The shoulder bracket of a palletizing robot is an open steel tray: a 25 mm base plate between two side cheeks 240 mm apart, which are 80 mm high at the front. This piece closes the front and stiffens the base, into which the loaded arm puts up to 2.6 kN m. Take the base's underside as zero: the arm turns 15 mm below it, and a grease plug centred 103 mm up must stay reachable over the top. Behind, a round flange comes within 18 mm of the tray's front end. A cable post is screwed to the outside by four M6 screws, 36 mm to each side of the middle, 20 and 60 mm up. Indoors; 300 a year.

The base plate needs depth along its free front edge, and an upright plate gives it cheaply. Standing 80 mm high, it is (80 / 25)³ = 33 times as stiff, per millimetre of width, as the base plate lying flat.

It fills the 240 mm between the cheeks and matches their 80 mm height, so it can be welded along three sides. Its lower edge is level with the base's underside, clear of the arm, and its top leaves the grease plug open.

I choose 12 mm mild steel S235. That leaves 6 mm to the round flange behind and gives the M6 screws two diameters of thread, with no nuts inside the tray. The plate is laser-cut as a plain rectangle. The four threads are drilled and tapped after welding, so that heat can't shift them, and the piece is coated with the bracket. The base plate ends against the back of this piece, right behind the lower two threads, so their tap drill runs on 5 mm into its edge to give the tap room.

The part in CadQuery (millimetres):

```python
"""Bracket wall, drawn lying on its inner face: y is the height above the base's underside, z points out of the tray."""

import cadquery as cq


def corners(u, v, about=(0, 0)):
    """Four points, u and v to each side of a centre."""
    return [(about[0] + i * u, about[1] + j * v) for i, j in ((1, 1), (-1, 1), (-1, -1), (1, -1))]


BRACKET_INSIDE = 240
WALL_T = 12
WALL_H = 80
POST_SCREWS = corners(36, 20, (0, WALL_H / 2))

result = (
    cq.Workplane("XY")
    .box(BRACKET_INSIDE, WALL_H, WALL_T, centered=(True, False, False))
    .faces(">Z")
    .workplane(origin=(0, 0, WALL_T))
    .pushPoints(POST_SCREWS)
    .hole(6)  # M6
)
```
